We need the skin of a controller's front: it closes the face, frames the display and gives the user four keys. All sizes in mm from the face's centre. It lies in a recess 65.9 square, its front flush with the frame and its back on 0.1 tape. The tape is left out over a field 59.5 x 17.5, centred 21 below the middle, where the skin is free to move. A clear pane 46 x 33 sits behind it, centred 9 up, over a frame opening of 43 x 30. Four switch stems, 3.5 in diameter, stand at 15.5 pitch along the field's middle, with their tops 0.15 behind the frame's face. Each takes 1.6 N and moves 0.25; a key must stay under 4 N in all and must not rest on its stem. Fingers and damp cloths touch it daily. Our presses form nothing under 0.25 thick. Volume is 10,000 a year.

A key may add only 2.4 N to its switch, so the film should be as thin as the presses allow: 0.254 mm polycarbonate, which embosses hot and stands wiping.

Left flat, its back would lie 0.1 mm behind the stem tops and rest on them. I raise each key by 0.3 mm, hollow underneath, which turns that into a gap of 0.2 mm. The raised edge also lets a finger find the key. Pillows of 11.5 x 9.5 mm leave 4 mm between neighbours, and their sides slope by 25° so that the film draws easily over the plate.

The display shows through a plain opening of 41.5 x 29 mm. It is smaller than the frame's opening, so it hides that edge, and it overlaps the pane by 2 mm or more for the tape. The outline, 65.6 mm square, has 0.15 mm of play all round. Window and outline are routed after embossing, in register with the keys.

CAD program (CadQuery, mm):

```python
"""Overlay. Film with four embossed keys; z points to the user."""

import cadquery as cq

OVERLAY = 65.6
WINDOW, WINDOW_R, WINDOW_UP = (41.5, 29), 0.8, 9
KEY, KEY_R, KEY_PITCH, KEY_UP = (11.5, 9.5), 1.3, 15.5, -21
KEYS = [((k - 1.5) * KEY_PITCH, KEY_UP) for k in range(4)]
OVERLAY_T = 0.254
EMBOSS = 0.3
EMBOSS_DRAFT = 25


def key_pillows():
    """The four raised keys."""
    outlines = cq.Sketch().push(KEYS).rect(*KEY).reset().vertices().fillet(KEY_R)
    return cq.Workplane("XY").placeSketch(outlines).extrude(EMBOSS, taper=EMBOSS_DRAFT)


# the clear field is an opening with a pane behind it
window = (
    cq.Workplane("XY")
    .center(0, WINDOW_UP)
    .rect(*WINDOW)
    .extrude(OVERLAY_T)
    .edges("|Z")
    .fillet(WINDOW_R)
)

overlay = (
    cq.Workplane("XY")
    .rect(OVERLAY, OVERLAY)
    .extrude(OVERLAY_T)
    .cut(window)
    .union(key_pillows().translate((0, 0, OVERLAY_T)))
    .cut(key_pillows())
)

result = overlay
```
